- Ties together the two tube sockets at the top of a pool cleaner, so that the cemented seam between them can't start to open.
- The sockets are ASA, 49.2 mm outside, 61 mm between centres, joined by a bridge 13 mm wide, drafted to 12.6 mm at the seam.
- It is pushed on from the open end of the sockets, against a shoulder 15 mm in and 0.3 mm high, and stays for good. The first 9 mm is to stay bare.
- A wheel hub has to pass over it afterwards: keep within 4.5 mm of the sockets' surface.
- Take 60 N parting the sockets.
- Seen by the customer, in full sun and chlorinated water.
- 20,000 a year.

The band is permanent and sits on ASA, so I make it of ASA too and cement it. It can then be moulded in a colour of its own without paint.

It follows the outline of both sockets and the bridge in one closed loop, with 0.1 mm round the sockets for cement at the end toward the rim, which the draft widens to 0.2 mm at the shoulder. Beside the bridge the gap reaches 0.4 mm at the seam, so the cement must be a bodied one that fills it. The height of 6 mm fills the space between the bare rim and the shoulder. The band's wide end catches only 0.1 mm of the shoulder's height, so its bores there must be held to 49.6 ± 0.1 mm, or it may ride over.

Round the sockets it is about 3.4 mm thick, which leaves the wheel hub its room. The weakest section is at the waist, beside the bridge, where two walls of about 2.8 by 6 mm share the load: 60 / 34 gives 1.8 MPa from the pull alone. The walls also bend. In a loose band each would take 30 N on a lever of about 10 mm, and 300 N mm on 6 × 2.8² / 6 = 7.8 mm³ adds 38 MPa, which comes near ASA's yield. So the band must be cemented to the bridge's flanks as well as to the sockets. There 30 N passes through about 6.7 by 6 mm of cement, at 0.75 MPa in shear, and the lever shrinks to half the wall: 30 × 1.4 / 7.8 adds 5.4 MPa, about 7 MPa in all, far below what ASA bears. Inside corners at the waist are rounded on the outer face, and both faces have a degree of draft so that it leaves the core.

CAD program (build123d, mm):

```python
"""Head band. Ties the two sockets of the head together.

X runs along the sockets, inward from their open end; X = 0 is the band's end toward the rim, 9 mm in from it.
Z runs through the centres of both sockets, and Z = 0 is the seam."""

from math import radians, tan
from build123d import *

DRAFT = tan(radians(1))
CEMENT = 0.1  # gap for cement round the sockets at X = 0; the draft widens it toward the shoulder
TUBE_W = 30.5
MOUTH_R = 24.6
BAND_H = 6
BAND_T = 3.5
BRIDGE_Y = 6.5


def across(u):
    """The plane square to the sockets at X = u."""
    return Plane.YZ.offset(u)


def waisted(u, radius, waist, blend):
    """The outline round both head sockets and their bridge."""
    with BuildSketch(across(u)) as shape:
        with Locations((0, TUBE_W), (0, -TUBE_W)):
            Circle(radius)
        Rectangle(2 * waist, 2 * TUBE_W)
        if blend:
            fillet([v for v in shape.vertices() if abs(v.Y) < TUBE_W / 2 and abs(v.X) > 1], blend)
    return shape.sketch


with BuildPart() as band:
    extrude(waisted(0, MOUTH_R + BAND_T, BRIDGE_Y + BAND_T - 0.5, 3), BAND_H, dir=(1, 0, 0), taper=1)
    loft([waisted(u, MOUTH_R + CEMENT + d, BRIDGE_Y + CEMENT + d, 0) for u, d in ((0, 0), (BAND_H, BAND_H * DRAFT))], mode=Mode.SUBTRACT)

result = band.part
```
